This link of a drone's camera gimbal joins the vertical yaw axis to the roll axis. Datum: where the two axes cross; x toward the tail, z up.

- Above, a spindle flange, 27 mm across, seats at z = 50 with three M2 threads on a 20 mm circle. A fixed 37 mm housing begins at z = 55. Its end has a slot at 15.3 mm radius for a stop at ±160 degrees.
- The roll motor's 28 mm carrier seats against a face at x = 46.8, held by M2 screws from behind. A 26 mm sensor board lies behind that. The carrier has a 12 mm pilot and four M2 threads on a 20 mm circle, at top, bottom and sides; the motor's wires leave at y = -6.5, z = 6.5.
- The camera yoke turns ±45 degrees ahead of x = 40.7 and brings its own stop lug, 20 degrees wide, straight below the roll axis at 15.3 mm radius and reaching to x = 43.2.
- Ball and yoke, 0.25 kg, may be taken at x = -10; 7.4 N at 3 g.
- Three leads, up to 1.3 mm thick, run from spindle to roll motor, to be laid in and covered.
- Stay within 70 mm of the yaw axis. Shake spoils the picture. 200 a year.

The load is small: 7.4 N at 31 mm is about 230 N mm where the crank leaves the hub, some 7 MPa in the 4.1 mm thick section beside the leads' groove. Stiffness decides, so I choose aluminium, at about 70 GPa against less than 2 for printed nylon.

Hub, crank and motor housing point in different directions, which suits an investment casting in A356. Holes and threads are machined afterwards, and the part is painted.

The hub is 37 mm across with a 29 mm pocket for the flange and a 4.5 mm floor. The three screw heads sink 1 mm below its surface. A 16 mm wide crank runs back and down from it, behind the ball.

The roll housing is 36 mm outside and 29 inside, with a 2 mm web for the motor's carrier. The yaw stop lug and the slot for the yoke's lug are part of the casting.

The leads lie in an open groove, 5.2 mm wide, in the crank's back. Three M2 threads in the housing's rear take its cover.

The model, in CadQuery:

```python
"""Yaw arm. The origin is where the yaw and roll axes cross."""

import math
import cadquery as cq

M2_CLEAR = 2.4
M2_SINK = 4.48
YAW_X = -143
GIMBAL_Z = 48.5
SPINDLE_PCD = 20
CARRIER_PILOT = 12
WEB_Z = 12.8
WEB_T, UNIT_ROOM, ENCODER_ROOM = 2, 29, 27
ENCODER_Z = WEB_Z + WEB_T
UNIT_WIRE = (6.5, -6.5)
UNIT_WIRE_D = 2.5
YAW_D = 37
YAW_FACE_Z = 98.5
YAW_HUB = 4.5
DEEP_SINK = M2_SINK + 2  # the heads lie 1 below the face
ROLL_D = 36
ROLL_BACK = -86.5
ROLL_FACE = -109
ROLL_SPLIT = -101.5
ROLL_COVER_T = 2.9
ROLL_SCREW_R = 15.75
COVER_THREAD = 6
CRANK_W, CRANK_R, CRANK_BLEND, CRANK_TOP = 16, 5, 1, 50.8
CRANK_SEAT = ROLL_BACK - ROLL_COVER_T - YAW_X
CRANK_FRONT = [(15, 45.5), (23, 45.5, CRANK_R), (43, 30.5, CRANK_R), (43, 15)]
CRANK_BACK = [(CRANK_SEAT, 19), (51.3, 35.2, CRANK_R - 1.2), (26.7, 49.6, CRANK_R - 1.2)]  # the seam with the cover
WAY_W, WAY_FLOOR = 5.2, [(UNIT_ROOM / 2 - 0.5, 47.6), (26.2, 47.6), (49.4, 34), (49.4, 12)]  # the leads' groove under the cover
ROLL_RANGE = (-45, 45)
OVERRUN = 2
LUG_R, LUG_T, LUG_HALF_ANGLE = 15.3, 1.4, 10  # the stops


def polar(r, angle):
    return r * math.cos(math.radians(angle)), r * math.sin(math.radians(angle))


def rounded(corners, width):
    """A plate across the XZ plane, its outline through (x, z) or (x, z, radius)."""
    plate = cq.Workplane("XZ").polyline([c[:2] for c in corners]).close().extrude(width / 2, both=True)
    for x, z, radius in (c for c in corners if len(c) == 3):
        plate = plate.edges(cq.selectors.NearestToPointSelector((x, 0, z))).fillet(radius)
    return plate


def sector(plane, inner, outer, start, end):
    """A piece of a ring between two angles."""
    middle = (start + end) / 2
    return (
        plane.moveTo(*polar(inner, start))
        .threePointArc(polar(inner, middle), polar(inner, end))
        .lineTo(*polar(outer, end))
        .threePointArc(polar(outer, middle), polar(outer, start))
        .close()
    )


def stop_groove(plane, middle, turn):
    """The arc in which a stop lug runs; the lug meets its ends just past the range."""
    spare = OVERRUN + LUG_HALF_ANGLE
    return sector(plane, UNIT_ROOM / 2 - 1, UNIT_ROOM / 2 + 2, middle + turn[0] - spare, middle + turn[1] + spare)


def stop_lug(plane, middle):
    return sector(plane, LUG_R - LUG_T / 2, LUG_R + LUG_T / 2, middle - LUG_HALF_ANGLE, middle + LUG_HALF_ANGLE)


OUTPUT_SCREWS = [polar(SPINDLE_PCD / 2, a) for a in (60, 180, 300)]
CARRIER_SCREWS = [(0, j * SPINDLE_PCD / 2) for j in (-1, 1)]
ENCODER_SCREWS = [(i * SPINDLE_PCD / 2, 0) for i in (-1, 1)]
ROLL_COVER_SCREWS = [polar(ROLL_SCREW_R, a) for a in (90, 210, 330)]
ROLL_UNIT = cq.Plane(origin=(ROLL_FACE - YAW_X, 0, 0), xDir=(0, -1, 0), normal=(1, 0, 0))


def roll(offset):
    """A workplane across the roll axis, at a distance from the roll unit's face."""
    return cq.Workplane(ROLL_UNIT).workplane(offset=offset)


def unit_room():
    """What a housing leaves free for an axis unit, with the holes of the web that carries it."""
    room = roll(0).circle(UNIT_ROOM / 2).extrude(WEB_Z)
    holes = (
        roll(WEB_Z)
        .circle(CARRIER_PILOT / 2 + 0.15)
        .pushPoints(CARRIER_SCREWS + ENCODER_SCREWS)
        .circle(M2_CLEAR / 2)
        .pushPoints([UNIT_WIRE])
        .circle(UNIT_WIRE_D / 2)
        .extrude(WEB_T)
    )
    sink_depth = (M2_SINK - M2_CLEAR) / 2
    sink = cq.Solid.makeCone(M2_CLEAR / 2, M2_SINK / 2, sink_depth)
    sinks = roll(ENCODER_Z - sink_depth).pushPoints(CARRIER_SCREWS).eachpoint(lambda loc: sink.moved(loc), True)
    encoder = roll(ENCODER_Z).circle(ENCODER_ROOM / 2).extrude(6)
    return room.union(holes).union(sinks).union(encoder)


def crank_groove(far):
    """The leads' groove in the crank's back, open toward the tail as far as x = far."""
    return rounded([*WAY_FLOOR, (far, WAY_FLOOR[-1][1]), (far, CRANK_TOP), (WAY_FLOOR[0][0], CRANK_TOP)], WAY_W)


def hub_channel(top):
    """The leads' way across the yaw hub's floor."""
    end, floor = WAY_FLOOR[0]
    return rounded([(-WAY_W / 2, floor), (end, floor), (end, top), (-WAY_W / 2, top)], WAY_W)


face = YAW_FACE_Z - GIMBAL_Z
front, back = ROLL_SPLIT - ROLL_FACE, ROLL_BACK - ROLL_COVER_T - ROLL_FACE

arm = rounded(
    [*CRANK_FRONT, (CRANK_SEAT, CRANK_FRONT[-1][1]), *CRANK_BACK, (CRANK_FRONT[0][0], CRANK_BACK[-1][1])],
    CRANK_W,
)

# the yaw hub, blended into the crank's sides
arm = arm.union(cq.Workplane("XY", origin=(0, 0, face - YAW_HUB)).circle(YAW_D / 2).extrude(2 * YAW_HUB))
arm = (
    arm.edges("|Z")
    .edges(cq.selectors.BoxSelector((16, -9, face - 5), (17.5, 9, face)))
    .fillet(CRANK_BLEND)
)
arm = arm.cut(cq.Workplane("XY", origin=(0, 0, face)).circle(UNIT_ROOM / 2).extrude(YAW_HUB))
arm = arm.union(stop_lug(cq.Workplane("XY", origin=(0, 0, face + YAW_HUB)), 0).extrude(2.2))

# the roll housing, blended likewise
arm = arm.union(roll(front).circle(ROLL_D / 2).extrude(back - front))
arm = (
    arm.edges("|X")
    .edges(cq.selectors.BoxSelector((43, -9, 15.5), (CRANK_SEAT, 9, 17)))
    .fillet(CRANK_BLEND)
)
arm = arm.cut(unit_room())
arm = arm.cut(stop_groove(roll(front), 90, ROLL_RANGE).extrude(2.2))
arm = arm.cut(roll(back).pushPoints(ROLL_COVER_SCREWS).circle(1).extrude(-COVER_THREAD))

for way in (crank_groove(CRANK_SEAT), hub_channel(face)):
    arm = arm.cut(way)

arm = (
    arm.copyWorkplane(cq.Workplane(cq.Plane(origin=(0, 0, face - YAW_HUB), xDir=(1, 0, 0), normal=(0, 0, -1))))
    .pushPoints(OUTPUT_SCREWS)
    .cskHole(M2_CLEAR, DEEP_SINK, 90, depth=YAW_HUB)
)

result = arm
```
